- It finishes the opening round a camera lens in the nose of a toy, and covers the gap beside the lens.
- Datum: the front face of the nose's round boss, on the lens axis.
- Boss: Ø14, with a bore of Ø10.66 at the face that narrows to Ø10.60 at 3 mm depth.
- Below the lens the leaning nose stands up to 0.45 mm ahead of the datum. A recess of Ø12.3 there makes room for the bezel.
- Lens barrel: Ø7, ending 0.6 mm behind the datum. The bezel must not touch it. Its glass is Ø2.5 and lies 1 mm behind the barrel's end.
- The picture must stay clear of the bezel.
- Loads: fingers picking at its edge, and bumps from the front.
- Indoor use. 50,000 a year.

A small round piece does all of this, moulded in ABS and parted under its flange.

The sleeve is 10.6 mm across and 3 mm deep, with a slight taper and a chamfered end, so it slips into the bore and leaves a thin film for cement. The flange is 12 mm across and 1.2 thick. It covers the joint, takes a bump on the boss instead of the lens, and is bevelled so that a fingernail finds little hold.

Inside, the sleeve clears the barrel by about 0.15 to 0.2 mm all round. In front of it a lip closes in to 6.4 mm, which hides the barrel's edge, and stands 0.6 mm ahead of it. The hole keeps that width for 0.5 mm, then opens at 45° to the front. From the edge of the glass to the lip's front edge is 1.95 mm outward and 2.1 mm forward, or 43° off the axis, so a picture of up to 85° from corner to corner stays clear of the bezel. The camera's angle of view is still to be checked against that.

The model, in FreeCAD:

```python
"""Lens bezel."""

import FreeCAD as App
import Part
from FreeCAD import Vector

BEZEL_D = 12
BEZEL_SEAT = 10.6
LENS_D = 7

points = [
    Vector(LENS_D / 2 + 0.2, 0, -3),
    Vector(BEZEL_SEAT / 2 - 0.3, 0, -3),
    Vector(BEZEL_SEAT / 2 - 0.02, 0, -2.6),
    Vector(BEZEL_SEAT / 2, 0, 0),
    Vector(BEZEL_D / 2, 0, 0),
    Vector(BEZEL_D / 2, 0, 0.7),
    Vector(BEZEL_D / 2 - 0.5, 0, 1.2),
    Vector(LENS_D / 2 + 0.4, 0, 1.2),
    Vector(LENS_D / 2 - 0.3, 0, 0.5),
    Vector(LENS_D / 2 - 0.3, 0, 0),
    Vector(LENS_D / 2 + 0.15, 0, -0.4),
]
profile = Part.Face(Part.makePolygon(points + [points[0]]))
bezel = profile.revolve(Vector(0, 0, 0), Vector(0, 0, 1), 360)

result = bezel
Part.show(result)
```
